White lamps in the ends of a drone's two front arms show the pilot where the nose is. Design the window in front of each lamp; one part should serve both sides. 100,000 a year.

Measure from the motor axis, x outward along the arm. The arm's end is a round wall, radius 10.4 inside and 11.6 outside, with a raised frame to radius 12.3. The opening in it reaches up to z 4.5 and is 18.6 wide at z −1.4, 18.0 at the top, where its corners have a radius of 1.6. The window goes in from below; then a leg closes the opening at z −1.4.

Inside, two ribs face the wall at x 2.5, from 8.3 to 10.6 on either side of the middle, and end at z 2.2. The lamp board's edge is at x 1.2. A finger pushing or pulling must not dislodge the window, and there is no room for screws. Dry outdoor use.

A finger may push on the window and there is no screw, so the shape has to hold it. It is moulded in milky polycarbonate, which is tough and spreads the lamp's light.

The window is a curved piece 18 mm wide and 5.8 mm high. Its face lies at radius 13.2, 0.9 mm proud of the frame, with its upper and lower edges bevelled by 0.6 mm. Behind the wall, ears reach out to 9.9 mm on each side of the middle. They stop it from coming out forward, and their ends at x 2.6 meet the two ribs with 0.1 mm of play, so it can't be pushed in. The leg holds it up from below.

The middle 12 mm is thinned from behind to 2 mm, which passes more light and avoids a thick lump that would sink as it cools. Left and right halves are alike, so one mould serves both arms.

CAD program (build123d, mm):

```python
"""Front lens."""

import math
from build123d import *

SHUT_OFF = math.tan(math.radians(3))  # edges along which the mould's halves shut on each other lean this much
THIN = 1.2  # wall of the arm's end
SEAT_R = 11.6
LENS_W = 18
LENS_Z = (-1.4, 4.4)
LENS_R = 13.2
LENS_BACK = 2.6


def on_xy(z):
    return lambda a, b: Vector(a, b, z(a, b) if callable(z) else z)


def on_yz(x):
    return lambda a, b: Vector(x(a, b) if callable(x) else x, a, b)


def belt(circles, place):
    """The outline that runs anticlockwise round circles (a, b, r); a negative r is a hollow."""
    normals = []
    for (a0, b0, r0), (a1, b1, r1) in zip(circles, circles[1:] + circles[:1]):
        normals.append(math.atan2(b1 - b0, a1 - a0) - math.acos((r0 - r1) / math.hypot(a1 - a0, b1 - b0)))
    rim = lambda c, t: place(c[0] + c[2] * math.cos(t), c[1] + c[2] * math.sin(t))
    edges = []
    for k, circle in enumerate(circles):
        start, end = normals[k - 1], normals[k]
        if circle[2]:
            turn = (end - start) % math.tau - (math.tau if circle[2] < 0 else 0)
            edges.append(Edge.make_three_point_arc(rim(circle, start), rim(circle, start + turn / 2), rim(circle, end)))
        edges.append(Edge.make_line(rim(circle, end), rim(circles[(k + 1) % len(circles)], end)))
    return Wire(edges)


def outline(corners, place, grow=0):
    """A polygon of corners (a, b) or (a, b, radius), with its sides moved out by grow."""
    if sum(p[0] * q[1] - q[0] * p[1] for p, q in zip(corners, corners[1:] + corners[:1])) < 0:
        corners = corners[::-1]
    circles = []
    for k, corner in enumerate(corners):
        here = Vector(corner[:2])
        come, go = (here - Vector(corners[k - 1][:2])).normalized(), (Vector(corners[(k + 1) % len(corners)][:2]) - here).normalized()
        mitre = Vector(come.Y + go.Y, -come.X - go.X) / (1 + come.dot(go))
        way = math.copysign(1, come.cross(go).Z)
        radius = way * max(corner[2] + way * grow, 0.2) if len(corner) > 2 else 0
        centre = here + mitre * (grow - radius)
        circles.append((centre.X, centre.Y, radius))
    return belt(circles, place)


def stack(corners, *levels, on=on_xy):
    """A solid through the same outline at levels: a height, or (height, grow)."""
    levels = [level if isinstance(level, tuple) else (level, 0) for level in levels]
    return Solid.make_loft([outline(corners, on(height), grow) for height, grow in levels], ruled=True)


def rect(a0, a1, b0, b1, *radius):
    return [(a0, b0, *radius), (a1, b0, *radius), (a1, b1, *radius), (a0, b1, *radius)]


def cone(at, start, end, d0, d1=None, on=on_xy):
    """A cylinder, or a cone from d0 to d1, square to the plane."""
    a, b = on(start)(*at), on(end)(*at)
    plane = Plane(a, z_dir=b - a)
    return Solid.make_cylinder(d0 / 2, (b - a).length, plane) if d1 is None else Solid.make_cone(d0 / 2, d1 / 2, (b - a).length, plane)


def cut(*solids):
    add(list(solids), mode=Mode.SUBTRACT)


def keep(solid):
    add(solid, mode=Mode.INTERSECT)


def lens_pocket(reach=8):
    """It thins the middle of the front lens from behind."""
    return cone((0, 0), -reach, reach, 2 * (LENS_R - 2)) & stack(rect(-6, 6, -reach, reach), *[(x, SHUT_OFF * (LENS_R - 2 - x)) for x in (0, 14)], on=on_yz)


low, high = LENS_Z
window = stack(rect(-LENS_W / 2, LENS_W / 2, low, high, 1.6), (LENS_BACK, 0), (15, -0.15), on=on_yz)
with BuildPart() as lens:
    with BuildSketch(Plane.XZ):
        Polygon((SEAT_R - 2.5, low), (LENS_R - 0.6, low), (LENS_R, low + 0.6), (LENS_R, high - 0.6), (LENS_R - 0.6, high), (SEAT_R - 2.5, high), align=None)
    revolve(axis=Axis.Z)
    keep(window)
    ears = cone((0, 0), low, high, 2 * (SEAT_R - THIN - 0.15)).cut(cone((0, 0), low, high, 2 * (SEAT_R - 2.5)))  # behind the arm's round wall
    add(ears & stack(rect(-11, 11, low + 0.5, high - 0.5), (LENS_BACK, 0), (12, -0.1), on=on_yz))
    cut(lens_pocket())

result = lens.part
```
